- Closes the open side of a wire duct in the cast yoke of a drone's camera gimbal.
- Datum (mm): y/z in the yoke's side plane; pan axis at y −120, roll axis at z 46.
- Yoke flank, flat, its edge 0.2 inside these corners: −128.5/89.2 −117/87 −102.5/87 −82.2/68 −82.2/55 −70.9/55 −71.2/67.5 −99.6/92.6 −128.5/92.6.
- Duct mouth, its edge 0.1 outside these corners: −123/89.4 −117/88.2 −102/88.2 −76.4/65 −76.4/53 −72.1/53 −72.4/67 −100/91.3 −123/91.3.
- Roll motor housing: 25.6 across, about z 46, its axis 6.5 in from the flank; stay above it.
- Pan motor seat: above z 91.2 forward of y −110.9; keep clear.
- A steel dowel meets the outer face 18 behind the pan axis, to end the pan; the motor pushes with up to 0.022 N m.
- Rain; every gram turns with the gimbal. 20,000 a year.

The yoke's flank is flat here, so the cover can be a plain sheet. I blank it from 0.46 mm aluminium in one stroke and paint it. A moulded cover would need to be thicker, and would add width on one flank only.

The outline follows the yoke's flank and overlaps the duct's lower edge by about 1.1 mm. Of that, 0.9 mm lies on the flank, which is enough land for a bond line. Along the top it stays 0.4 mm inside the yoke's corner line, so that edge does not stand proud.

Two places depart from the flank. The lower end stops at z 57.2, just above the roll motor's housing. Level with the housing's top, at z 58.8, it would be too high: at the flank, 6.5 mm off its axis, the round housing reaches only 46 + √(12.8² − 6.5²) = 57.0, so 1.8 mm of the duct's mouth would stay open to the rain, 4.5 mm wide. A bead of the bonding adhesive closes the last 0.2 mm, and fills the housing's shallow grooves there. At the front the top edge steps down to z 91.1, from y −110.4 forward, to pass under the pan motor's seat. The duct's mouth reaches z 91.4 there, so the edge leaves a slit of up to 0.3 mm above it, back from y −123; I fill it with a bead of the bonding adhesive, up to the seat.

The dowel's push is small: 0.022 / 0.018 = 1.2 N. The sheet takes that where it spans the duct, about 3 mm high at that point.

The model, in CadQuery:

```python
"""Yoke cover. x and y here are the brief's y and z; z = 0 on the yoke's flank, and the thickness runs outward."""

import math
import cadquery as cq

PAN_Y = -120
TILT_Z = 46
RING_D = 25.6
YOKE_HALF = 6.5  # from the roll axis to the flank
COVER_END_Z = TILT_Z + math.sqrt((RING_D / 2) ** 2 - YOKE_HALF ** 2) + 0.2  # the round housing's height at the flank, and a gap for adhesive
YOKE_COVER_T = 0.46
YOKE_SIDE = [(PAN_Y - 8.5, 89.2, 0.8), (PAN_Y + 3, 87, 6), (-102.5, 87, 6), (-82.2, 68, 6), (-82.2, 55, 0.5), (-70.9, 55, 0.5), (-71.2, 67.5, 9), (-99.6, 92.6, 6), (PAN_Y - 8.5, 92.6, 1)]


def rounded(corners):
    """An anticlockwise outline through corners (x, y, radius)."""
    points, arcs = [cq.Vector(x, y, 0) for x, y, _ in corners], []
    for k, (_, _, radius) in enumerate(corners):
        tip = points[k]
        into, out = (tip - points[k - 1]).normalized(), (points[(k + 1) % len(points)] - tip).normalized()
        turn = math.atan2(into.cross(out).z, into.dot(out))
        inward = cq.Vector(0, 0, 1).cross(into + out).normalized()
        reach = radius * abs(math.tan(turn / 2))
        middle = tip + inward * math.copysign(radius / math.cos(turn / 2) - radius, turn)
        arcs.append((tip - into * reach, middle, tip + out * reach))
    outline = cq.Workplane("XY").moveTo(arcs[-1][2].x, arcs[-1][2].y)
    for start, middle, end in arcs:
        outline = outline.lineTo(start.x, start.y).threePointArc((middle.x, middle.y), (end.x, end.y))
    return outline.close()


# Adhesive fills the gaps above the roll motor's housing and under the pan motor's seat
YOKE_COVER = [*((y, max(z, COVER_END_Z), r) for y, z, r in YOKE_SIDE[:7]), (-99.4, 92.2, 6), (PAN_Y + 9.6, 92.2, 0.5), (PAN_Y + 9.6, 91.1, 0.5), (YOKE_SIDE[0][0], 91.1, 0.8)]

result = rounded(YOKE_COVER).extrude(YOKE_COVER_T)
```
